This is the lower half of a toy robot's left foot, which holds a front wheel when the toy is a car. Sizes in mm are from the wheel's axis, in the joint with the upper half, and sideways from the toy's centre plane. The 3 mm axle has a 5 mm head that bears at 28, and the wheel begins at 39. The ankle's tongue, 7 wide, enters at 19 from behind, through the foot's back wall 6.8 behind the axle; it is 6.4 high there and 9 high at its end, 3 ahead of the axle. A folding heel, with a fork slot 6.2 wide at 20, turns 45 degrees on a 2.5 pin (2.485 to 2.515) 2 ahead and 10.2 below; its top is 3.1 above the pin, and it must stay folded. The robot stands on the foot's front face, 36.7 ahead, with up to 2.5 N on an opened heel's tip, 30 below the pin. The road is 19 below, and 5 must stay clear. Two 2.6 x 8 screws with 4.9 heads go up into the upper half, at 20, 10.5 ahead, and at 29.5, 19 ahead; round each, its 4.6 spigot stands 1 below the joint. Yearly: 100,000.

Axle and tongue both lie in the joint, so this half has half bearings and the wheel is laid in with its axle already pressed home. A rib just outboard of the axle's head and a 6.4 mm boss that ends 0.3 mm short of the wheel carry the axle, in a 3.2 mm bore. The back wall clamps the tongue's waist, and a rib clamps its end.

The underside lies 7 mm below the joint, which leaves the folded heel 0.1 mm. The heel's lug is 6 mm wide with a 3 mm radius, and ends 5.8 mm above the road. Its eye, 2.46 +0.015/-0.05 mm, is tight on the pin and keeps the heel folded. Opened, the heel stops against the underside: 2.5 N at 30 mm on a tail of about 6 mm is some 12 N, little for a 1.6 mm ABS floor.

It is injection moulded with a straight pull and one core pin for the eye. Two screws close the foot.

The model, in build123d:

```python
"""Sole left, in the car's frame: x from the centre plane to the left, the nose toward -y, the road at z = 0. The wheel's axis lies at y = -150, z = 19."""

import math
from functools import cache
from build123d import *

WALL = 1.6
DRAFT = 1.0
RIB_DRAFT = 0.6
GAP = 0.2  # between faces that move past each other
KNURL = 0.04  # interference; here that of the heel's eye on its pin
LEAD = 0.4  # lead-in chamfer of pegs, spigots, pins and holes
CLEAR_D = 2.8
WELL_D = 5.4
TUBE_D = 8.2
SPIGOT_D, SPIGOT_H = 4.6, 1.0
SEAT = SPIGOT_H + WALL  # from the seam to the screw's head
AXLE_L = 24.0
AXLE_BORE = 3.2
PIN_D = 2.5
PIN_HEAD_D = 4.0
PIN_HOLE = PIN_D - KNURL
AXLE_Z = 19.0  # wheels, waist, hips, knees and ankles all lie at this height
WHEELBASE = 150.0
WHEEL_X = 49.0
LEG_X = 19.0
ANKLE_Y = -136.0
TOP, FRONT, SIDE = "z", "y", "x"  # a sketch is drawn in (x, y), (x, z) or (y, z)


def point(view, u, v, height):
    return Vector({TOP: (u, v, height), FRONT: (u, height, v), SIDE: (height, u, v)}[view])


def rect(u0, u1, v0, v1):
    return [(u0, v0), (u1, v0), (u1, v1), (u0, v1)]


def heading(a, b):
    length = math.dist(a[:2], b[:2])
    return (b[0] - a[0]) / length, (b[1] - a[1]) / length


def corners(outline):
    return zip(outline[-1:] + outline[:-1], outline, outline[1:] + outline[:1])


def inset(outline, by):
    """The outline moved inward. A third number at a corner is its radius."""
    turn = math.copysign(1, sum(b[0] * c[1] - b[1] * c[0] for _, b, c in corners(outline)))
    moved = []
    for a, b, c in corners(outline):
        p, q = heading(a, b), heading(b, c)
        reach = turn * by / (1 + p[0] * q[0] + p[1] * q[1])
        convex = math.copysign(1, turn * (p[0] * q[1] - p[1] * q[0]))
        moved.append((b[0] - reach * (p[1] + q[1]), b[1] + reach * (p[0] + q[0]), *(max(r - convex * by, 0.2) for r in b[2:])))
    return moved


def sketch(view, outline, height, slope=0.0):
    """The outline as a wire at that height, which rises by slope along v."""
    at = lambda u, v: point(view, u, v, height + slope * v)
    turns = []
    for a, b, c in corners(outline):
        if len(b) == 2:
            turns.append([at(*b)])
            continue
        p, q = heading(b, a), heading(b, c)
        half = math.acos(p[0] * q[0] + p[1] * q[1]) / 2
        leg, sag = b[2] / math.tan(half), b[2] / math.sin(half) - b[2]
        middle = heading((0, 0), (p[0] + q[0], p[1] + q[1]))
        turns.append([at(b[0] + k * way[0], b[1] + k * way[1]) for k, way in ((leg, p), (sag, middle), (leg, q))])
    edges = []
    for here, after in zip(turns, turns[1:] + turns[:1]):
        if len(here) == 3:
            edges.append(Edge.make_three_point_arc(*here))
        if (after[0] - here[-1]).length > 1e-6:
            edges.append(Edge.make_line(here[-1], after[0]))
    return Wire(edges)


def stack(view, outline, levels, wall=0.0, slope=0.0):
    """A loft of the outline through levels (height, inset). With a wall: the room inside it."""
    section = [(h, -by) for h, by in levels] + [(levels[-1][0], -99), (levels[0][0], -99)]
    while wall:
        moved = inset(section, wall)
        lost = [k for k in range(len(section) - 3) if sum(p * q for p, q in zip(heading(*section[k:k + 2]), heading(*moved[k:k + 2]))) < 0]
        if not lost:
            section = moved
            break
        k = lost[0]  # a bevel that is smaller than the wall has no face inside
        a, b, p, q = section[k], section[k + 1], heading(section[k - 1], section[k]), heading(section[k + 1], section[k + 2])
        run = ((b[0] - a[0]) * q[1] - (b[1] - a[1]) * q[0]) / (p[0] * q[1] - p[1] * q[0])
        section[k:k + 2] = [(a[0] + run * p[0], a[1] + run * p[1])]
    return Solid.make_loft([sketch(view, inset(outline, -by), h, slope) for h, by in section[:-2]], ruled=True)


def rise(start, end, draft, bevel):
    """Levels from start to end: a drafted wall, then a bevel (one size, or its height and its width)."""
    high, wide = bevel if isinstance(bevel, tuple) else (bevel, bevel)
    lean = (abs(end - start) - high) * math.tan(math.radians(draft))
    return [(end - math.copysign(high, end - start), lean)] + [(end, lean + wide)] * bool(high)


def pad(view, outline, start, end, draft=DRAFT, bevel=0.0, wall=0.0, slope=0.0):
    """The outline extruded from start to end, narrowing by the draft. With a wall: the room inside, open at start."""
    past = (wall + 1) * (wall > 0)
    base = (start - math.copysign(past, end - start), -past * math.tan(math.radians(draft)))
    return stack(view, outline, [base] + rise(start, end, draft, bevel), wall, slope)


def slab(view, outline, start, end, seam=None, bevel=0.0, wall=0.0):
    """The outline extruded both ways. With a seam it is widest there, and drafted toward both ends."""
    middle, draft = ((start + end) / 2, 0) if seam is None else (seam, DRAFT)
    return stack(view, outline, rise(middle, start, draft, bevel)[::-1] + [(middle, 0)] * bool(draft) + rise(middle, end, draft, bevel), wall)


def pads(view, outlines, start, end, draft=0.0, bevel=0.0):
    return [pad(view, outline, start, end, draft, bevel) for outline in outlines]


def ribs(view, outlines, tip, root):
    """Ribs that thicken from their tips toward the wall."""
    return pads(view, outlines, tip, root, -RIB_DRAFT)


def rod(view, centre, d, start, end, draft=0.0):
    """A round pad, d across at start."""
    base = Plane(point(view, *centre, start), z_dir=point(view, 0, 0, end - start))
    length = abs(end - start)
    if draft:
        return Solid.make_cone(d / 2, d / 2 - length * math.tan(math.radians(draft)), length, base)
    return Solid.make_cylinder(d / 2, length, base)


def rods(view, centres, d, start, end, draft=0.0):
    return [rod(view, centre, d, start, end, draft) for centre in centres]


def turned(section, axis=Axis.Z):
    """A section of (radius, height), revolved about z or y."""
    return Solid.revolve(Face(sketch(FRONT if axis == Axis.Z else TOP, section, 0)), 360, axis)


def spindle(view, centre, steps):
    """A round body through steps (height, diameter)."""
    section = [(0, steps[0][0]), *((d / 2, height) for height, d in steps), (0, steps[-1][0])]
    return Plane(point(view, *centre, 0), z_dir=point(view, 0, 0, 1)) * turned(section)


def pin_hole(view, centre, mouth, end, d=PIN_HOLE, headed=False):
    """A cross hole with a lead-in at its mouth; if headed, the pin's head is sunk before it. It runs on outward, as the mould's core pin does."""
    outside, wide = toward(mouth, end, -60), d + 1.5 * LEAD
    before = [(outside, PIN_HEAD_D + GAP), (mouth, PIN_HEAD_D + GAP)] if headed else [(outside, wide)]
    return spindle(view, centre, before + [(mouth, wide), (toward(mouth, end, 0.75 * LEAD), d), (end, d)])


def listed(tools):
    return [solid for tool in tools for one in (tool if isinstance(tool, list) else [tool]) for solid in one.solids()]


def join(*tools):
    add(listed(tools))


def cut(*tools):
    add(listed(tools), mode=Mode.SUBTRACT)


def trim(tool):
    add(tool, mode=Mode.INTERSECT)


def halve(form, view, seam, way):
    """Adds the half of a form that lies that way from its seam."""
    add(form)
    split(bisect_by=Plane(point(view, 0, 0, seam), z_dir=point(view, 0, 0, way)))


def hollow(room, *kept):
    """Cuts the room out, and leaves ribs and bosses standing in it."""
    cut(room.cut(*listed(kept)) if kept else room)


def toward(seam, far, distance):
    return seam + math.copysign(1, far - seam) * distance


def wells(view, spots, seam, far):
    """Counterbores for the screws' heads."""
    return rods(view, spots, WELL_D, toward(seam, far, SEAT), far, -RIB_DRAFT)


def tubes(view, spots, seam, far):
    return rods(view, spots, TUBE_D, seam, far, -RIB_DRAFT)


def screw_holes(view, spots, seam, far):
    """Seats for the spigots, and clearance for the screws."""
    return rods(view, spots, SPIGOT_D + 0.1, toward(seam, far, -1), toward(seam, far, SPIGOT_H + 0.1)) + rods(view, spots, CLEAR_D, seam, toward(seam, far, SEAT + 0.5))


CLICK_R = 7.0
CLICK_W = 7.0
TONGUE_H, TONGUE_NECK, TONGUE_L = 9.0, 6.4, 17.0
TONGUE_WALL = CLICK_R + GAP  # from the axis to the wall that traps the tongue


def tongue_rib(y, way, far):
    """The rib that holds the end of a tongue's shank, which runs that way from the pin at y."""
    rib = pad(TOP, rect(LEG_X - 6, LEG_X + 6, y + way * (TONGUE_L - 2.5), y + way * (TONGUE_L - 1)), AXLE_Z, far, -RIB_DRAFT)
    return rib - tongue_slot(y + way * (TONGUE_L - 4), y + way * TONGUE_L, TONGUE_H)


def tongue_slot(y0, y1, height):
    """The two shells clamp the shank in it."""
    half = CLICK_W / 2 + 0.1
    return slab(TOP, rect(LEG_X - half, LEG_X + half, y0, y1), AXLE_Z - height / 2, AXLE_Z + height / 2, seam=AXLE_Z)


WHEEL_W = 20.0
HUB_FLOOR = 3.0
ABOVE, BELOW = 50.0, 0.0  # beyond the shells of the legs
FOOT_BACK, SOLE_Z = ANKLE_Y - TONGUE_WALL, AXLE_Z - CLICK_R
FLOOR_Y = -186.7  # the face that the robot stands on
FOOT_PLAN = [(13, FOOT_BACK), (36.5, FOOT_BACK), (36.5, -175), (26.5, FLOOR_Y), (12.2, FLOOR_Y), (13, -162)]
INSTEP = ((-163, 38.5), (-186.5, 27))  # the sloping top of the upper half
FOOT_SIDE = [(-130, -5), (-130, 41), (-154, 41), INSTEP[0], (-198, 27 - 11.5 * 11.5 / 23.5), (-198, -5)]
FOOT_CROWN = [(8, 3), (15, 0), (26.3, 0), (34.8, 2.2), (39, 8)]
FOOT_SCREWS = [(29.5, -169), (20, -160.5)]
AXLE_HEAD_X = WHEEL_X + HUB_FLOOR - AXLE_L
CARRIER_X = WHEEL_X - WHEEL_W / 2 - 0.3  # the end of each axle's bearing
HEEL_X = 20.0
HEEL_TOP = 3.1
HEEL_PIN = (-152.0, SOLE_Z - HEEL_TOP - 0.1)  # y, z
HEEL_LUG_W, HEEL_LUG_R = 6.0, 3.0


@cache
def foot_form(wall=0.0):
    with BuildPart() as form:
        join(slab(TOP, FOOT_PLAN, SOLE_Z, ABOVE, seam=AXLE_Z, wall=wall))
        trim(stack(SIDE, FOOT_SIDE, FOOT_CROWN, wall))
        cut(pad(TOP, inset(rect(15.5, 24.5, -149.2, -135), -wall), 32 - wall, ABOVE, -DRAFT))  # pocket over the ankle
        cut(pad(TOP, inset(rect(16, 22.6, -160, -150.8), -wall), 38 - wall, ABOVE, -DRAFT))  # recess in the top of the upper half
    return form.part


def axle_boss():
    return rod(SIDE, (-WHEELBASE, AXLE_Z), AXLE_BORE + 2 * WALL, 35.5, CARRIER_X)


@cache
def sole_skin():
    y, z = HEEL_PIN
    foot = z - HEEL_LUG_R
    eye = [(y - HEEL_LUG_R - 0.1, AXLE_Z), (y - HEEL_LUG_R + 0.05, foot, HEEL_LUG_R - 0.2), (y + HEEL_LUG_R - 0.05, foot, HEEL_LUG_R - 0.2), (y + HEEL_LUG_R + 0.1, AXLE_Z)]
    with BuildPart() as sole:
        halve(foot_form().fuse(axle_boss()), TOP, AXLE_Z, -1)
        join(pad(TOP, rect(HEEL_X - HEEL_LUG_W / 2, HEEL_X + HEEL_LUG_W / 2, y - 5, y + 5), SOLE_Z + 0.5, BELOW) & slab(SIDE, eye, 10, 30))
        cut(wells(TOP, FOOT_SCREWS, AXLE_Z, BELOW))
    return sole.part


def foot_inside(far, *screw_ribs):
    bearing = ribs(TOP, [rect(AXLE_HEAD_X + GAP, AXLE_HEAD_X + GAP + WALL, -WHEELBASE - 4, -WHEELBASE + 8)], AXLE_Z, far)
    hollow(foot_form(WALL), *screw_ribs, bearing, tongue_rib(ANKLE_Y, -1, far))
    cut(rod(SIDE, (-WHEELBASE, AXLE_Z), AXLE_BORE, AXLE_HEAD_X - 1, WHEEL_X), tongue_slot(FOOT_BACK - WALL - 1, ANKLE_Y, TONGUE_NECK))


def heel_lug_hole():
    return pin_hole(SIDE, HEEL_PIN, HEEL_X - HEEL_LUG_W / 2 + 0.1, HEEL_X + HEEL_LUG_W)


@cache
def make_sole_left():
    with BuildPart() as sole:
        add(sole_skin())
        foot_inside(BELOW, tubes(TOP, FOOT_SCREWS, AXLE_Z, BELOW))
        cut(screw_holes(TOP, FOOT_SCREWS, AXLE_Z, BELOW), heel_lug_hole())
    return sole.part


result = make_sole_left()
```
